We need a foot that joins a disperser's upright column to its base plate. The column is a 60.3 mm square steel tube with a 54.3 mm opening and 3 mm inside corner radii. Take its centre line and lower end as datum.

The base has M8 threaded holes at 43 mm to each side and 23 mm to front and back. There is room for 70 mm to each side, 39 mm behind and 66 mm in front.

A counterweight, 53.2 mm square over its glides, runs inside the tube. It is put in from below after the column and foot are joined. At its lowest it hangs 3.3 mm above the tube's end. Chain wear may let it sink 10 mm further, and it must still not touch the base.

The head and a 200 N push on it bend the column forwards with 60 N m. Indoor use, with solvent splashes; 400 a year.

The counterweight settles the shape. A closed foot would stop it going in, and would catch it once the chain had worn by 3.3 mm. So the plate has a 54.3 mm square opening with 3 mm corners, the same as the tube's. At 9.53 mm thick, it leaves 2.8 mm under the weight after 10 mm of wear.

It is S235, which welds readily to the tube, laser-cut with drilled bolt holes and powder-coated after welding. The 108 x 74 mm outline leaves a ledge of about 7 mm in front of and behind the tube for the weld. The 9 mm holes stand far enough out for a 15 mm washer to clear the tube by 5 mm.

Tipping about the front edge, the rear bolts hold 60 / 0.060 = 1,000 N, or 500 N each. That bends a 28 mm wide strip beside the tube: 500 × 12.8 / (28 × 9.53² / 6) = 15 MPa, which is low for this steel.

The part in FreeCAD (millimetres):

```python
"""Flange. Open under the tube: the weight goes in this way, and has room there when the chain has worn.

The origin is on the tube's centre line, in the flange's underside; the tube's lower end is at z = 9.53.
"""

import FreeCAD as App
import Part
from FreeCAD import Vector

CLEAR = {4: 4.5, 5: 5.5, 6: 6.6, 8: 9, 10: 11}
BASE_T = 9.53
CORNER_R = 4
TUBE = 60.325
TUBE_WALL = 3
TUBE_R = 6
FLANGE_W, FLANGE_D = 108, 74
FLANGE_BOLTS = [(x, y) for y in (-23, 23) for x in (-43, 43)]


def plate(width, depth, thickness, radius, holes=()):
    """A flat plate on z = 0, with holes given as (diameter, places)."""
    body = Part.makeBox(width, depth, thickness, Vector(-width / 2, -depth / 2, 0))
    corners = [e for e in body.Edges if e.BoundBox.ZLength > thickness / 2]
    body = body.makeFillet(radius, corners)
    for d, places in holes:
        for x, y in places:
            body = body.cut(Part.makeCylinder(d / 2, thickness, Vector(x, y, 0)))
    return body


flange = plate(FLANGE_W, FLANGE_D, BASE_T, CORNER_R, [(CLEAR[8], FLANGE_BOLTS)])
opening = plate(TUBE - 2 * TUBE_WALL, TUBE - 2 * TUBE_WALL, BASE_T, TUBE_R - TUBE_WALL)

result = flange.cut(opening)
Part.show(result)
```
